Short shaft wanted, to take drive from a belt pulley into a small bevel gear inside a robot's wrist. Zero is the inner face of the inner bearing; outward is positive.

- Two 17 × 30 × 7 ball bearings, at 0 to 7 and 14 to 21 mm, with a loose spacer between their inner rings. Their clearance is C3, up to 0.025 mm, and their outer rings slide in seats 0.02 mm loose.
- The pulley's hub starts at 21. It has a 14 mm bore, 11.5 deep, and a 5 mm key, and an M5 end screw holds it. That screw must also clamp both inner rings.
- The bevel gear has an internal spline, 18 teeth of module 0.5 and 20° pressure angle, 8 mm across at their tips and 10.2 mm at their roots, from −19 to −10.5. It has its own bearings, so it must feel torque only.
- The way to it narrows to 24 mm from −5 inward, and to 16 mm from −8.

Belt pull is 100 N, centred at 30.5 mm. Torque peaks at 1.3 N m, at up to 5,800 rpm. 400 a year.

The two bearings should take all the belt pull; the outer one then sees 100 × 27/14 = 193 N. A spline in one piece with the shaft would take some of it. Seats and bearings let the shaft move (0.02 + 0.025)/2 = 0.0225 mm off centre at each bearing, so the pull could swing that spline's inner end 0.0225 + 0.045 × 22/14 = 0.09 mm aside. Its 0.02 mm of play allows 0.01, and up to 100 × 13/32.5 = 40 N would then bear on the bevel gear. More play is no cure: under torque a spline centres itself, and from 40 × 4.5 × cos 20° = 170 N mm on it would hold the shaft against those 40 N.

So a loose quill with crowned teeth at both ends passes the torque. Its inner teeth sit in the bevel gear, and its outer ones, from 8 to 13 mm, in a splined bore in the shaft, where 10.2 mm roots leave 3.4 mm of wall. That is midway between the bearings: there the pull tilts the shaft by 0.045/14 = 0.0032 rad, but leaves it close to centre. At the ends of the outer teeth the tilt needs 2.5 × 0.0032 = 0.008 mm, and the crown gives 0.05. The bevel gear still feels the friction in those teeth. At a coefficient of 0.1, and with 25.5 mm between the middles of the two rows, that is about 0.1 × 1,300/25.5 = 5 N at peak torque. The second spline, with 0.02 mm of play, adds 0.25° of lost motion at this shaft.

I turn the shaft from tempered 42CrMo4. A 20 mm collar, 2 mm wide, stops the inner bearing. The 17 mm seat is ground 0.01 tight and ends at 20.5, half a millimetre inside the outer bearing. The pulley so presses on the ring and not on the shaft, and one end screw clamps rings, spacer and pulley. The 14 mm end stops at 32, short of the pulley's floor, for the same reason.

The quill is a piece of its own, and the model below is the shaft alone. I ask the quill's designer for tempered 42CrMo4, 33.5 mm long, from −18.5 to 15. Its two rows of 18 teeth, module 0.5 and 10 mm across, run from −18.5 to −11.5 and from 8 to 13. They have 0.02 mm of play in the middle of each row, and the crown takes another 0.05 off each flank at the row's ends.

The quill's teeth are hobbed. Sinking the hob 0.05/tan 20° = 0.14 mm deeper toward the ends of each row makes the crown, and takes the root there from 7.75 to 7.48 mm. Between the rows, and from 13 to its end at 15, the quill drops to 7 mm, so the hob runs out freely and the end passes the bore's 8 mm tooth tips. Torsion between the rows is 16 × 1,300 / (π × 7³) = 19 MPa.

The shaft's bore is blind, so its teeth are slotted one by one, and the tool runs out into a 10.6 mm groove, 2 mm wide. The bore ends 1.3 mm short of the end screw's drilled hole. The quill goes in greased, with 0.5 mm of room at each end. A 9 mm keyway and an M5 thread finish the shaft's outer end.

CAD program (build123d, mm):

```python
"""Axis 6 shaft, with a splined bore for its loose quill. z runs outward along it; the inner face of the inner bearing, the brief's zero, is at z = 73."""

from math import acos, cos, degrees, pi, radians, sin, tan
from types import SimpleNamespace as Sizes
from build123d import *

STOCK = 3  # on the machined faces of castings
LEAD_IN = 0.5
PRESS = 0.01  # a bearing's seat is this much tight
BACKLASH = 0.05  # off each tooth, unless another play is given
PITCH = {3: 0.5, 4: 0.7, 5: 0.8, 6: 1, 8: 1.25, 10: 1.5, 12: 1.75}
SMALL_MOTOR = Sizes(name="Small motor", square=70, corner=94, flange=8, circle=82, screw=5, pilot=60, length=138, cap=30,
                    shaft=14, reach=27, key=5, end_screw=5, stator=62, rotor=34, bearing=(17, 35, 10), seal=(17, 30, 7), slot=1)
WRIST_MOTOR_Y = 78
EAR_OUT = 72
SHAFT_BEARING = (17, 30, 7)
SPLINE = Sizes(module=0.5, teeth=18)  # of the quill, which joins this shaft to the bevel gear
CUT = Mode.SUBTRACT


def top(z=0, x=0, y=0):
    return Plane((x, y, z), (1, 0, 0), (0, 0, 1))


def polar(r, angle, about=(0, 0)):
    return about[0] + r * cos(radians(angle)), about[1] + r * sin(radians(angle))


def outline(corners):
    """A polygon of corners (x, y) or (x, y, radius)."""
    with BuildSketch() as sketch:
        with BuildLine():
            Polyline([c[:2] for c in corners], close=True)
        make_face()
        for corner in corners:
            if len(corner) > 2 and corner[2]:
                fillet(sketch.vertices().sort_by_distance((*corner[:2], 0))[0], corner[2])
    return sketch.sketch


def oblong(w, h, r=0, at=((0, 0),), angle=0):
    with BuildSketch() as sketch:
        with Locations(*at):
            if 2 * r >= h:
                SlotOverall(w, h, rotation=angle)
            elif r:
                RectangleRounded(w, h, r, rotation=angle)
            else:
                Rectangle(w, h, rotation=angle)
    return sketch.sketch


def discs(d, at=((0, 0),), bore=0):
    with BuildSketch() as sketch:
        with Locations(*at):
            Circle(d / 2)
            if bore:
                Circle(bore / 2, mode=CUT)
    return sketch.sketch


def gear_outline(module, teeth, backlash=BACKLASH, addendum=1, dedendum=1.25):
    """Involute teeth of 20 degrees, the first on the x axis."""
    pitch = module * teeth / 2
    base, root, tip = pitch * cos(radians(20)), pitch - dedendum * module, pitch + addendum * module
    involute = lambda r: tan(acos(min(base / r, 1))) - acos(min(base / r, 1))
    half = lambda r: degrees((pi * module / 2 - backlash) / (2 * pitch) + involute(pitch) - involute(r))
    edges = []
    for k in range(teeth):
        rising, falling = ([polar(r, 360 * k / teeth + side * half(r)) for r in (root, pitch, tip)] for side in (-1, 1))
        following = polar(root, 360 * (k + 1) / teeth - half(root))
        edges += [Edge.make_three_point_arc(*rising), Edge.make_line(rising[2], falling[2]),
                  Edge.make_three_point_arc(*falling[::-1]), Edge.make_line(falling[0], following)]
    return Face(Wire(edges))


def slab(sketch, start, end, plane=Plane.XY, mode=Mode.ADD, taper=0):
    """Extrudes a sketch between two heights above a plane."""
    faces = [plane.offset(start) * (f if f.normal_at().Z * (end - start) > 0 else -f) for f in sketch.faces()]
    extrude(faces, abs(end - start), taper=taper, mode=mode)


def rod(d, start, end, plane=Plane.XY, mode=Mode.ADD, at=((0, 0),), bore=0):
    slab(discs(d, at, bore), start, end, plane, mode)


def spin(profile, plane=Plane.XY, mode=Mode.ADD):
    """Revolves corners (radius, height) or (radius, height, fillet) about a plane's normal."""
    revolve((plane.location * Plane.XZ.location * outline(profile)).faces(), Axis(plane.origin, plane.z_dir), mode=mode)


def turned(shape):
    """Revolves a lathe piece: its outside and its bore are lists of (diameter, z) with z rising."""
    bore = shape.bore or [(0, shape.outside[0][1]), (0, shape.outside[-1][1])]
    spin([(d / 2, z, shape.fillets.get((d, z))) for d, z in shape.outside + bore[::-1]])


def steps(start, *lands, bore=False):
    """A stepped profile from lands (diameter, to z), with a lead-in on both ends."""
    points = []
    for d, z in lands:
        points += [(d, start), (d, z)]
        start = z
    edge = 2 * LEAD_IN if bore else -2 * LEAD_IN
    (d0, z0), (d1, z1) = points[0], points[-1]
    return [(d0 + edge, z0), (d0, z0 + LEAD_IN), *points[1:-1], (d1, z1 - LEAD_IN), (d1 + edge, z1)]


def flat(name, plane, w, h, r, rise=STOCK + 1, angle=0):
    return Sizes(kind="flat", name=name, plane=plane.offset(rise), w=w, h=h, r=r, depth=rise, angle=angle, at=((0, 0),))


def drilled(name, plane, d, depth, at=((0, 0),), kind="drill", rise=0):
    """kind: drill, ream, bore, or sink for a flat bottom. rise: how far metal may stand above the plane."""
    return Sizes(kind=kind, name=name, plane=plane.offset(rise), d=d, depth=depth + rise, at=at)


def tapped(name, plane, d, depth, at=((0, 0),), rise=0):
    return drilled(name, plane, d, depth, at, "tap", rise)


def pilot_hole(cut):
    """Diameter and depth of the drill that goes before a tap or a reamer."""
    if cut.kind == "tap":
        return round(cut.d - PITCH[cut.d], 1), cut.depth + 3 * PITCH[cut.d]
    return (round(cut.d - 0.2, 1), cut.depth + 1) if cut.kind == "ream" else (cut.d, cut.depth)


def cutter(cut):
    """The room that one feature takes, under z = 0."""
    with BuildPart() as room:
        if cut.kind == "flat":
            slab(oblong(cut.w, cut.h, cut.r, angle=cut.angle), -cut.depth, 0)
        elif cut.kind == "spigot":
            rod(cut.outer, -cut.depth, 0, bore=cut.d)
        elif cut.kind == "profile":
            slab(discs(cut.outer + 2) - cut.sketch(), -cut.depth, 0)
        elif cut.kind in ("drill", "tap", "ream", "countersink"):
            d, depth = pilot_hole(cut)
            spin([(0, 0), (d / 2, 0), (d / 2, -depth), (0, -depth - d / 2 * tan(radians(20)))])
            rod(cut.d, -cut.depth, 0)
            if cut.kind == "countersink":
                spin([(0, 0), (cut.mouth / 2, 0), (cut.d / 2, (cut.d - cut.mouth) / 2), (0, (cut.d - cut.mouth) / 2)])
        else:
            rod(cut.d, -cut.depth, 0)
            if cut.kind == "seat" and cut.fit:
                spin([(0, 0), (cut.d / 2 + LEAD_IN, 0), (cut.d / 2, -LEAD_IN), (0, -LEAD_IN)])
    return room.part


def places(plane, at=((0, 0),), lift=0):
    return [plane.location * Pos(x, y, lift) for x, y in at]


def machine(cuts):
    for cut in cuts:
        room = cutter(cut)
        add([place * room for place in places(cut.plane, cut.at)], mode=CUT, clean=False)


def keyway(shaft, width, play=0.0):
    """A DIN 6885 key on the +x side of a shaft, or with play its way in the hub."""
    reach = shaft / 2 + 0.4 * width + play
    return oblong(reach, width, at=[(reach / 2, 0)])


PULLEY_HUB, SHAFT_END = 94, WRIST_MOTOR_Y + SMALL_MOTOR.reach


def lathe_piece(outside, bore=None, threads=(), cuts=(), fillets=()):
    """threads: (male, diameter, pitch, from z, to z). fillets: the radius in a shoulder's corner (diameter, z)."""
    return Sizes(outside=outside, bore=bore, threads=threads, cuts=list(cuts), fillets=dict(fillets))


TRUNNION_TOP = PULLEY_HUB
SHAFT_BEARINGS = (EAR_OUT + 1, TRUNNION_TOP - SHAFT_BEARING[2])
SHAFT_6_SEAT = SHAFT_BEARING[0] + PRESS
KEY_6 = Plane((4, 0, (PULLEY_HUB + SHAFT_END) / 2), (0, 0, 1), (1, 0, 0))
PIVOT = (SHAFT_BEARINGS[0] + TRUNNION_TOP) / 2  # midway between the bearings, where the belt pull tilts the shaft but hardly shifts it
COLLAR_FROM, GROOVE_FROM, BORE_END = SHAFT_BEARINGS[0] - 2, PIVOT + 3, PIVOT + 5
SHAFT_6 = lathe_piece(
    steps(COLLAR_FROM, (20, SHAFT_BEARINGS[0]), (SHAFT_6_SEAT, PULLEY_HUB - 0.5), (SMALL_MOTOR.shaft, SHAFT_END)),
    cuts=[flat("keyway", KEY_6, 9, SMALL_MOTOR.key, 2, 3), tapped("end screw", top(SHAFT_END), 5, 12)])
module = SPLINE.module
teeth = SPLINE.teeth

with BuildPart() as shaft:
    turned(SHAFT_6)
    slab(gear_outline(module, teeth, 0, 1.2, 1), COLLAR_FROM - 1, GROOVE_FROM, mode=CUT)  # the same spline as in the bevel gear
    rod(10.6, GROOVE_FROM, BORE_END, mode=CUT)  # the slotting tool runs out here
    machine(SHAFT_6.cuts)

result = shaft.part
```
